A conveyor table stands on six posts of 60 mm square tube that end 38 mm above the floor, and each needs a closed end into which an M16 levelling foot can be screwed. On an uneven floor two feet may have to carry the 300 kg of modules between them, 1.5 kN each, besides the table's own weight. The foot's hexagon and its lock nut, which is tightened upward, take up the lowest 26 mm; two tables to a machine and 60 machines make 720 pieces a year, for indoor use.

This is a nut that can be welded under a tube. A plate of S235, 70 mm square, stands out 5 mm all round the post, which gives a fillet weld a ledge to lie on.

The thickness has to hold the thread and still leave room for the lock nut. At 10 mm it gives M16 five turns of 2 mm pitch, and its underside lies 28 mm above the floor, 2 mm more than foot and nut need. With half of the thread's cylinder filled by steel, 1,500 N / (π × 14.7 × 10 / 2) is 6.5 MPa, so the table's own weight is easily carried too.

The plate is laser-cut with corners of 6 mm, drilled and tapped in the middle, welded on and painted with the frame.

The model, in FreeCAD:

```python
"""Table foot plate."""

import FreeCAD as App
import Part
from FreeCAD import Vector

TABLE_FOOT_PLATE = (70, 70, 10)


def drill(shape, d, depth):
    return shape.cut(Part.makeCylinder(d / 2, depth))


def plate(w, h, t, radius=3):
    box = Part.makeBox(w, h, t, Vector(-w / 2, -h / 2, 0))
    corners = [e for e in box.Edges if abs(e.CenterOfMass.z - t / 2) < 1e-6]
    return box.makeFillet(radius, corners)


p = plate(*TABLE_FOOT_PLATE, 6)
p = drill(p, 16, TABLE_FOOT_PLATE[2])

result = p
Part.show(result)
```
